This piece closes the left side and the back of a robot's upper arm and runs on the shoulder's left pivot. Its datum is the shoulder axis, with sizes along the arm and up. A flanged bearing, 4 x 10 x 4 mm, sits in it at the axis. Two M3 standoffs at (29.2, 13.1) and (80.8, 20.1) hold it 21 mm from the arm's 2 mm right plate. A servo's case, 40 x 20.5 mm, passes through: shaft at (48.2, -3.8), body rising 14 degrees toward the elbow. The hood of its lead, 4.6 mm wide, stands 2 mm out of the middle of the case's lower end and passes through too. At 104.5 mm along is a drum 29 mm across, which needs free space round it. At the ends of its swing the wall's edge meets 7 mm screw heads centred at (10.9, -11.3) and (-2.1, 11.3); the sunk arm presses on the first with 37 N. Leads lie inside the arm. 1,000 are needed each year.

Side and back in one folded piece make the open arm plate into a channel that shields the leads. I use 2 mm 5052-H32, laser-cut and bent at a 2 mm inside radius. The two standoff holes begin only 0.3 and 0.8 mm from the back's bend, which would pull them oval, so they are left out of the laser cutting and drilled to 3.2 mm after bending.

The bearing's seat is reamed to 9.99 mm after bending, for a light press, in a round end of 7.3 mm radius that leaves 2.3 mm of metal. Next to it the edge is shaped for the two stop heads: a straight flank below, and a small heel above the pivot.

The back is 81.6 mm long, slopes 7.2 degrees and reaches over half the thickness of the right plate, so it closes the channel without needing screws there. The servo's opening leaves 0.5 mm at its ends, and a bay 7.5 mm deep at the lower one clears the lead's hood. Round the drum a 35.4 mm cut leaves 3.2 mm free. Two tabs fold inward beyond the ends of the servo; the larger has two 3.2 mm holes.

CAD program (build123d, mm):

```python
"""Arm cover. Left side and back of the upper arm, with two tabs folded in beside the elbow servo.

The origin is on the shoulder's axis, 27 mm to the right of the arm; the arm runs toward -x, with y to the right and z up.
"""

import math
from build123d import *

UPPER_ARM = 104.5
ELBOW = (-UPPER_ARM, 0)
SHEET = 2
ZONE = 2 * SHEET  # what a bend takes of each leg, at an inside radius of one thickness
M2, M25, M3, M4 = 2, 2.5, 3, 4  # tapped holes; in 2 mm sheet, which strips first, M3 takes 0.4 N m and M4 0.7 N m
FREE = {M2: 2.2, M25: 2.7, M3: 3.2, M4: 4.3}  # clearance holes
PIVOT_BEARING = (4, 10, 4, 11.6, 0.8)  # MF104ZZ: bore, outside, width, flange, flange width
PRESS, LEAD_IN = 0.01, 0.3  # interference and chamfer of the bearings' seats
PIVOT_FIT = PIVOT_BEARING[1] - PRESS
SERVO_L, SERVO_W, SERVO_END = 40, 20.5, 10  # the shaft is SERVO_END from the nearer end
SERVO_EAR = 2.5
SERVO_SHAFT = 17
SEAT = 0.25
CARRIER_R = -14.5  # y of each plate's right (R) or left (L) face
ARM_R = CARRIER_R + SERVO_EAR - SERVO_SHAFT + SHEET
ARM_L = ARM_R - SHEET
COVER_POST = 21
COVER_R = ARM_L - COVER_POST
COVER_L = COVER_R - SHEET
BACK, BACK_SLOPE, BACK_L = (-9.7, 17.1), -7.2, 81.6  # lower end of the cover's back, its slope and length
COVER_POSTS = [(-80.8, 20.1), (-29.2, 13.1)]
ELBOW_SERVO, ELBOW_TILT = (-48.2, -3.8), -14
TAB_V, TOP_TAB, LOW_TAB, TAB_BENDS = -11, (-37.5, -30.5), (10.5, 25), [(10.5, 17.5), (22.5, 25)]  # along and across the elbow servo
TAB_ENDS, TAB_HOLES = (-33, -31.5), [(15.5, -43.5), (15.5, -36.5)]
PIVOT_BOSS, DRUM_ROOM = 7.3, 17.7
COVER_FRONT = [(-21.8, -14.5, 1), (-20, -12.3, 1), (-6.5, -5, 2), (-3, -6), (4, 6.1), (-0.6, 7.7, 2.5), (-1.6, 11.9, 0.5), (-5.2, 12.4, 3)]


def step(origin, angle, along, across=0):
    """The point that lies along and across a line through origin at that angle."""
    c, s = math.cos(math.radians(angle)), math.sin(math.radians(angle))
    return (origin[0] + along * c - across * s, origin[1] + along * s + across * c)


def on_elbow(u, v, *radius):
    return (*step(ELBOW_SERVO, ELBOW_TILT, u, v), *radius)


def left(point, y, turn=0):
    """A place on a side plate, its z pointing to the left."""
    return Pos(point[0], y, point[1]) * Rot(90, 0, 0) * Rot(0, 0, turn)


O = (0, 0)
COVER_SEAT = left(O, COVER_L)


def outline(rows):
    """A closed outline through the rows, each corner rounded to its radius."""
    points = [Vector(*row[:2]) for row in rows]
    corners = []
    for k, row in enumerate(rows):
        p, before, after = points[k], points[k - 1] - points[k], points[(k + 1) % len(rows)] - points[k]
        a, b = before.normalized(), after.normalized()
        half = math.acos(max(-1, min(1, a.dot(b)))) / 2
        if len(row) < 3 or half > 1.55:
            corners.append((p, None, p))
            continue
        run = min(row[2] / math.tan(half), 0.48 * before.length, 0.48 * after.length)
        corners.append((p + a * run, p + (a + b).normalized() * run * (1 - math.sin(half)) / math.cos(half), p + b * run))
    edges = []
    for (start, middle, end), following in zip(corners, corners[1:] + corners[:1]):
        if middle is not None:
            edges.append(Edge.make_three_point_arc(start, middle, end))
        edges.append(Edge.make_line(end, following[0]))
    face = Face(Wire(edges))
    return face if face.normal_at().Z > 0 else -face


def side(y):
    """The sketch plane of a side plate whose right face lies at y."""
    return Plane.XZ.offset(-y)


def holes(points, diameter):
    with Locations(*points):
        Circle(diameter / 2, mode=Mode.SUBTRACT)


def slots(points, length, width, angle=0):
    with Locations(*points):
        SlotOverall(length, width, rotation=angle, mode=Mode.SUBTRACT)


def bend(corner, along, first, second, spans, thickness=SHEET, arc=(0, 90)):
    """A right-angled bend, inside radius one thickness. The legs' outer faces look along first and second and would meet at corner."""
    along, first, second = Vector(along), Vector(first), Vector(second)
    centre = Vector(corner) - (first + second) * 2 * thickness
    for start, end in spans:
        ray = lambda angle, radius: centre + along * start + (first * math.cos(math.radians(angle)) + second * math.sin(math.radians(angle))) * radius
        inner, outer = ([ray(angle, radius) for angle in (arc[0], sum(arc) / 2, arc[1])] for radius in (thickness, 2 * thickness))
        section = Wire([Edge.make_three_point_arc(*inner), Edge.make_line(inner[2], outer[2]), Edge.make_three_point_arc(*outer[::-1]), Edge.make_line(outer[0], inner[0])])
        extrude(Face(section), amount=end - start, dir=along)


def bearing_seats(places, diameter, thickness):
    """Reamed through the plate, with a lead-in on the side of the bearing's flange."""
    with Locations(*places):
        CounterSinkHole(diameter / 2, diameter / 2 + LEAD_IN, thickness, 90)


back = lambda along, across=-ZONE: step(BACK, BACK_SLOPE, along, across)
root, nose, tail, high = TAB_V + ZONE, SERVO_END - SERVO_L - 2 * SEAT, SERVO_END + 2 * SEAT, SERVO_W / 2 + 2 * SEAT
(_, a), (b, _) = TAB_BENDS
back_frame, servo_frame = Plane(left(BACK, 0, BACK_SLOPE)), Plane(left(ELBOW_SERVO, 0, ELBOW_TILT))
with BuildPart() as cover:
    with BuildSketch(side(COVER_R)):
        add(outline([back(0), back(-BACK_L), (-101.5, 20, 1), (-102.3, 17), ELBOW, on_elbow(TOP_TAB[0] - 1.5, root + 2), on_elbow(TOP_TAB[0], root), on_elbow(nose, root),
                     on_elbow(nose, high, 1), on_elbow(tail, high, 1), on_elbow(13, 5.5, 1), on_elbow(18, 5.5, 1.5), on_elbow(18, -2.6, 1.5), on_elbow(tail, -2.6, 1),
                     on_elbow(tail, root), on_elbow(a, root), on_elbow(a, root + 1.5, 1.4), on_elbow(b, root + 1.5, 1.4), on_elbow(b, root),
                     on_elbow(LOW_TAB[1], root), on_elbow(LOW_TAB[1] + 2, root + 0.5, 1), *COVER_FRONT]))
        Circle(PIVOT_BOSS)
        holes([ELBOW], 2 * DRUM_ROOM)
        holes([*COVER_POSTS, on_elbow(-34, 6), on_elbow(-34, -4), on_elbow(14, -5)], FREE[M3])
        slots([on_elbow(nose, 1)], 9, 3, ELBOW_TILT)
    extrude(amount=SHEET)
    bend((BACK[0], COVER_L, BACK[1]), back_frame.x_dir, (0, -1, 0), back_frame.y_dir, [(-BACK_L, 0)])
    with BuildSketch(Plane(back_frame.origin, back_frame.x_dir, back_frame.y_dir)):
        add(outline([(0, COVER_L + ZONE), (0, ARM_R - 1, 1), (-BACK_L, ARM_R - 1, 1), (-BACK_L, COVER_L + ZONE)]))
    extrude(amount=-SHEET)
    tabs = Plane(servo_frame.origin + servo_frame.y_dir * TAB_V, servo_frame.x_dir, servo_frame.y_dir)
    bend(tabs.origin + Vector(0, COVER_L, 0), tabs.x_dir, (0, -1, 0), -tabs.z_dir, [TOP_TAB, *TAB_BENDS])
    y = COVER_L + ZONE
    with BuildSketch(tabs):
        add(outline([(TOP_TAB[0], y), (TOP_TAB[1], y), (TOP_TAB[1], TAB_ENDS[0], 1), (TOP_TAB[0], TAB_ENDS[0], 1)]))
        add(outline([(LOW_TAB[0], y), (a, y), (a, y + 2, 1.5), (b, y + 2, 1.5), (b, y), (LOW_TAB[1], y), (LOW_TAB[1], y + 6.5, 1), (20.5, y + 8, 1),
                     (20.5, TAB_ENDS[1], 1), (LOW_TAB[0], TAB_ENDS[1], 1)]))
        holes(TAB_HOLES, FREE[M3])
    extrude(amount=SHEET)
    bearing_seats([COVER_SEAT], PIVOT_FIT, SHEET)

result = cover.part
```
